Design the front body of a hot-swap disk tray, 24,000 a year. Datum: front edge of the steel pan behind it, middle of the tray.

The bay is 107 x 28.5 mm; door parts stand 24.9 mm ahead. Two pan tabs lie against its back, from 10 to 38 mm either side and from the floor to 4.5 mm above the middle. They have 3.2 mm holes 18 mm either side, for 2.9 x 9.5 thread-forming screws.

A lever, 20 mm high, turns on a 3 mm pin, 27 mm long like the catch's, 13 mm ahead and 43.5 mm left; its fork reaches out through the left side. Open, its toe needs a flat stop from (4.5 ahead, 46.1 left) to (2.3, 51.9). A catch turns on a pin 7.5 mm ahead, 32 mm right. Their hubs are 23.6 mm high. Springs, 4 mm inside and 9 mm long as fitted, push on both, 11 mm ahead, at 33.5 mm left and 40.5 mm right.

Two light pipes, 2 x 2.4 mm, pass 50 mm right, 6.6 and 10.2 mm up. Cooling air passes too. A shock pulls 70 N on the lever's pin. Flame retardant.

Lever, catch and springs need a box open to the front. At 24,000 a year it is moulded, in flame-retardant PBT with 30 percent glass, which stays stiff round the pins.

Outside it is 106.4 x 28 mm and 24 mm deep. The back wall is 2 mm thick, which leaves the springs their 9 mm; short 3.8 mm posts centre them. The 24 mm inner height guides the hubs. The left wall is left out between top and bottom for the fork, and a wedge on the back wall gives the toe its flat stop.

Pins press into 2.98 mm holes through top and bottom, cored by slides. They bear on 1.4 mm of each wall: 70 / (2 x 3 x 1.4) = 8 MPa.

Two 6 mm bosses take the screws. Their bores widen toward the pan, so the mould's pins draw out that way. Eight slots open the back wall to the air, but the pan's tabs cover about three quarters of the two lower outer ones, which leaves some 620 of 820 mm2 open; one window takes both light pipes. Walls have 0.7 degrees of draft.

CAD program (OpenSCAD, mm):

```openscad
// Tray bezel. An open box for lever and catch; the lever's fork passes out through its left wall, and its toe stops flat on a wedge.

$fn = 96;

TRAY_WIDTH = 106.4;
TRAY_HEIGHT = 28;
PIPE = [1.3, 2.4];
PIPE_Z = [6.6, 10.2];
BEZEL = 24;
BEZEL_WALL = 2;
BOSS_Y = 18;
DRAFT = 0.7;
LEVER_AT = [-13, 43.5];
LEVER_SWING = 35;
TOE = [[2.4, 9.2], [2.4, 13], [4, 13], [5.5, 7]];
CATCH_AT = [-7.5, -32];
PIN_HOLE = 2.98;
SPRING_Y = [33.5, -40.5];
SPRING_FITTED = 9;
CORNER = 0.8;
eps = 0.01;

w = TRAY_WIDTH - 2 * BEZEL_WALL;
h = TRAY_HEIGHT - 2 * BEZEL_WALL;

function swung(p) = [
    LEVER_AT[0] + p[0] * cos(LEVER_SWING) + p[1] * sin(LEVER_SWING),
    LEVER_AT[1] - p[0] * sin(LEVER_SWING) + p[1] * cos(LEVER_SWING)
];
tip = swung(TOE[2]);
root = swung(TOE[3]);
bosses = [-BOSS_Y, BOSS_Y];

// Sketches in z and y; extrudes toward -x.
module front(x) {
    translate([x, 0, 0]) rotate([0, -90, 0]) children();
}

// Sketches in x and z; extrudes toward -y.
module side(y) {
    translate([0, y, 0]) rotate([90, 0, 0]) children();
}

// Width and height are at the back wall; the draft widens it toward the mouth.
module pocket(y, width, height) {
    flare = 2 * BEZEL * tan(DRAFT);
    translate([-BEZEL_WALL - BEZEL, y, 0])
        rotate([90, 0, 90])
            linear_extrude(BEZEL, scale = [width / (width + flare), height / (height + flare)])
                square([width + flare, height + flare], center = true);
}

// r is the radius at z = 0; before and after lengthen the ends along the same draft.
module rod(r, length, draft = 0, before = eps, after = 0) {
    translate([0, 0, -before])
        cylinder(
            h = before + length + after,
            r1 = r + before * tan(draft),
            r2 = r - (length + after) * tan(draft)
        );
}

// An opening through the back wall.
module slot(z, y, height, width) {
    front(0)
        translate([z, y, BEZEL_WALL / 2])
            cube([height, width, BEZEL_WALL + 2 * eps], center = true);
}

module outline() {
    front(0)
        hull()
            for (z = [-1, 1], y = [-1, 1])
                translate([z * (TRAY_HEIGHT / 2 - CORNER), y * (TRAY_WIDTH / 2 - CORNER), 0])
                    cylinder(h = BEZEL, r1 = CORNER, r2 = CORNER - BEZEL * tan(DRAFT));
}

module shell() {
    difference() {
        outline();
        pocket(0, w, h);

        // flares the mouth, to lead the lever in
        side(TRAY_WIDTH / 2)
            linear_extrude(TRAY_WIDTH - 2 * BEZEL_WALL)
                polygon([
                    [-BEZEL - eps, h / 2 + 1],
                    [-BEZEL - eps, -h / 2 - 1],
                    [-BEZEL, -h / 2 - 1],
                    [2 - BEZEL, -h / 2],
                    [2 - BEZEL, h / 2],
                    [-BEZEL, h / 2 + 1]
                ]);
        pocket(w / 2, 8, h);
    }
}

module bezel() {
    difference() {
        union() {
            shell();
            linear_extrude(h + 1, center = true)
                polygon([root, [-1, root[1] - 0.5], [-1, tip[1]], tip]);
            front(-BEZEL_WALL) {
                for (y = bosses)
                    translate([0, y, 0]) rod(3, SPRING_FITTED, 1);
                for (y = SPRING_Y)
                    translate([0, y, 0]) rod(1.9, 2.5);
            }
        }

        for (i = [0:3])
            slot((i - 1.5) * 5.5, 0, 3.5, 20);
        for (y = [30, -32], z = [-8, 8])
            slot(z, y, 4.5, 30);
        // for the light pipes
        slot(
            (PIPE_Z[0] + PIPE_Z[1]) / 2, 1.2 - w / 2,
            PIPE_Z[1] - PIPE_Z[0] + PIPE[1] + 0.4, 2.4
        );
        front(0)
            for (y = bosses)
                translate([0, y, 0])
                    rod(1.28, BEZEL_WALL + SPRING_FITTED, 0.5, after = eps);
        for (p = [LEVER_AT, CATCH_AT])
            translate(p)
                cylinder(h = 2 * TRAY_HEIGHT, d = PIN_HOLE, center = true);
    }
}

bezel();
```
